- Job: one of four legs that carry a 27 kg spraying drone on its skids.
- It leans 19 degrees from the vertical.
- Upper socket: 20.2 mm bore, 36 mm deep. Lower socket: 20.2 mm bore, 31 mm deep. Their floors are 408 mm apart along the leg.
- An M4 cross bolt passes each socket 18 mm from its floor. Both bolts lie in the plane of the lean.
- Clamps with a 20 mm bore grip the leg between the sockets.
- Load: 200 N upward in a hard landing, at the skid's axis, 387 mm along the leg from the upper socket's mouth.
- Environment: fertiliser, pesticide, mud and rinsing.
- Every gram costs payload.
- 12,000 a year.

The sockets and clamps set a 20 mm round, 408 mm long. What I choose is the material and the wall. The landing load has a sideways share of 200 x sin 19° = 65 N, which bends the leg by 25 N m at the upper socket's mouth. A 1.5 mm wall has a section modulus of 375 mm³, so the stress is 67 MPa. 6061-T6 yields at about 240 MPa, which leaves room for a landing on one skid that doubles the load. The leg weighs 96 g; steel of the same size would weigh nearly three times as much.

It is stock tube, sawn and drilled in a jig. The two 4.2 mm cross holes sit 18 mm from the ends, inside the sockets and away from the highest bending. Black anodising protects it from fertiliser.

CAD program (FreeCAD, mm):

```python
"""Leg."""

import FreeCAD as App
import Part
from FreeCAD import Vector

LEG_D = 20
LEG_L = 408
LEG_BOLT = 18
LEG_WALL = 1.5
LEG_HOLE_D = 4.2


def make_leg():
    base = Vector(0, 0, -LEG_L)
    outside = Part.makeCylinder(LEG_D / 2, LEG_L, base)
    bore = Part.makeCylinder(LEG_D / 2 - LEG_WALL, LEG_L, base)
    holes = [
        Part.makeCylinder(LEG_HOLE_D / 2, LEG_D + 2, Vector(LEG_D / 2 + 1, 0, -z), Vector(-1, 0, 0))
        for z in (LEG_BOLT, LEG_L - LEG_BOLT)
    ]
    return outside.cut(bore).cut(holes)


result = make_leg()
Part.show(result)
```
